One shaft across the hull passes a water turbine's power to both tracks and two rotors of a pool cleaner. Measure from its middle, positive to the left, in mm.

It carries three plastic bevel gears with hexagon bores 8 across flats. Each is held along the shaft by a 2 mm spring pin, at +43.4, −43.4 and −92.5. At each end a plastic pinion fits over the last 10 mm, with the same hexagon. An M4 × 25 screw pulls it on, and 7.5 mm of that screw enters the shaft. The pinions run in the hull's bearings, about 294 apart, and their sockets bottom at ±137. The shaft must drop in between hull walls 277 apart before the pinions go on.

It turns at 240 rpm, with at most 0.35 N m and 22 N from a gear tooth. It stays in chlorinated water. 20,000 a year.

Hexagon bar drives every gear without keys or splines, so the shaft is 5/16 inch stainless 316 bar, 7.938 mm across flats, sawn to 274 mm. That drops between the walls with 3 mm to spare.

Stiffness settles the bar, not strength. The torque gives about 4 MPa in the plain section. A 22 N tooth load at mid-span bends it by about 0.25 mm, already as much as small gears like. A 6 mm hexagon would bend three times as far.

Both ends are faced, chamfered and tapped M4, 10.8 mm deep, so the screws never bottom. Three 2 mm holes go across the flats, where a drill starts square. The pins stop the gears from sliding. They fit tightly, while the flats have 0.06 mm of play, so the pins also take the bevel gears' torque first: 0.35 N m is 44 N at each side of the bar, or about 22 MPa of shear in a pin. The flats take over if a pin's hole wears.

The model, in build123d:

```python
"""Cross shaft. Carries its three bevel gears on spring pins, and drops in between the chassis's walls."""

import math
from build123d import *

AXLE_Y, AXLE_Z = 91.5, 90
TRACK_X = 160.5
BEARING_W = 6
PITCH, TAP_DEPTH = {4: 0.7, 5: 0.8, 8: 1.25}, 2.7  # depth in diameters
HEX, HEX_BORE = 7.938, 8  # 5/16 inch bar, across flats
ROTOR_X = 71
ROTOR_HUB = 30
TOWER_TOP = 82
MODULE, CROSS_TEETH, DRIVE_TEETH, PINION_TEETH, RING_TEETH = 2, 16, 32, 15, 60
TOOTH_W = 8
RING_REACH = MODULE * (RING_TEETH - PINION_TEETH) / 2
CROSS_REACH = RING_REACH + MODULE * (CROSS_TEETH + DRIVE_TEETH) / 2
CROSS_RISE = math.degrees(math.acos(AXLE_Y / CROSS_REACH))
CROSS_Z = AXLE_Z + CROSS_REACH * math.sin(math.radians(CROSS_RISE))
MITER_BACK, MITER_FLOOR = CROSS_Z - TOWER_TOP, 16  # from the apex
GEAR_PIN = 2
MITER_PIN = MITER_BACK + BEARING_W / 2
ENGINE_PIN = 4.5
CROSS_END = 137
ARM_X = 118
JOURNAL_END = TOOTH_W / 2 + 0.5 + BEARING_W
BRUSH_FLOOR = 145
BRUSH_SHAFT_END = TRACK_X + 4.5
ENGINE_X = -88
ENGINE_Y = -52
PINION_TOE = 16
TURBINE_HUB = 11.5


def level(z):
    return Plane.XY.offset(z)


def polar(radius, degrees):
    return radius * math.cos(math.radians(degrees)), radius * math.sin(math.radians(degrees))


def outline(corners, grow=0.0, plane=Plane.XY):
    """A face through corners (u, v) or (u, v, radius), grown outward."""
    spots = [Vector(c[0], c[1]) for c in corners]
    sense = math.copysign(1, sum(a.cross(b).Z for a, b in zip(spots, spots[1:] + spots[:1])))
    runs = []
    for k, corner in enumerate(corners):
        come, go = (spots[k] - spots[k - 1]).normalized(), (spots[(k + 1) % len(spots)] - spots[k]).normalized()
        tip = spots[k] + (come + go).cross(Vector(0, 0, sense)) * (grow / (1 + come.dot(go)))
        turn = math.atan2(come.cross(go).Z, come.dot(go))
        if len(corner) > 2 and corner[2] and abs(turn) > 1e-3:
            radius = max(corner[2] + grow * math.copysign(1, turn * sense), 0.3)
            back = radius * math.tan(abs(turn) / 2)
            runs.append((tip - come * back, tip + (go - come).normalized() * (radius / math.cos(turn / 2) - radius), tip + go * back))
        else:
            runs.append((tip,))
    edges = []
    for run, after in zip(runs, runs[1:] + runs[:1]):
        if len(run) == 3:
            edges.append(Edge.make_three_point_arc(*run))
        if (run[-1] - after[0]).length > 1e-5:
            edges.append(Edge.make_line(run[-1], after[0]))
    face = Face(Wire(edges))
    return plane.from_local_coords(face if sense > 0 else -face)


def half_section(corners):
    """Corners (r, z) of a round piece, to revolve about z."""
    return outline(corners, plane=Plane.XZ)


def peg(start, end, diameter, draft=0.0):
    """A cylinder from start to end that narrows by the draft."""
    run = Vector(end) - Vector(start)
    plane = Plane(start, z_dir=run)
    if not draft:
        return Solid.make_cylinder(diameter / 2, run.length, plane)
    return Solid.make_cone(diameter / 2, diameter / 2 - run.length * math.tan(math.radians(draft)), run.length, plane)


def hexagon(flats=HEX_BORE):
    return [polar(flats / math.sqrt(3), 60 * k) for k in range(6)]


def tapped_hole(thread):
    """Radius and depth of the corners of a blind M4 or M5 hole."""
    core, deep = (thread - PITCH[thread]) / 2, TAP_DEPTH * thread
    return [(0, 0), (thread / 2, 0), (thread / 2, deep), (core, deep), (core, deep + 2.5), (0, deep + 2.5 + 0.364 * core)]


def pin_hole(z):
    """For a spring pin, across the hexagon's flats."""
    return peg((0, -8, z), (0, 8, z), GEAR_PIN)


def hex_shaft(length, thread=4):
    """Stainless hexagon bar about z, tapped at both ends."""
    with BuildPart() as shaft:
        extrude(outline(hexagon(HEX), 0, level(-length / 2)), length, (0, 0, 1))
        for s in (1, -1):
            end = length / 2
            revolve(half_section([(r, s * (end - depth)) for r, depth in tapped_hole(thread)]), Axis.Z, mode=Mode.SUBTRACT)
            revolve(half_section([(3.8, s * end), (5, s * end), (5, s * (end - 1.2))]), Axis.Z, mode=Mode.SUBTRACT)
    return shaft.part


SHAFTS = {  # length, thread
    "cross": (2 * CROSS_END, 4),
    "rotor": (CROSS_Z - MITER_FLOOR - ROTOR_HUB, 4),
    "turbine": (-ENGINE_Y - PINION_TOE + TURBINE_HUB, 4),
    "brush": (BRUSH_SHAFT_END - ARM_X + JOURNAL_END, 4),
    "roller": (2 * BRUSH_FLOOR, 5),
}
CROSS_PINS = (ROTOR_X - MITER_PIN, MITER_PIN - ROTOR_X, ENGINE_X - ENGINE_PIN)

with BuildPart() as shaft:
    add(hex_shaft(*SHAFTS["cross"]))
    add([pin_hole(z) for z in CROSS_PINS], mode=Mode.SUBTRACT)

result = shaft.part
```
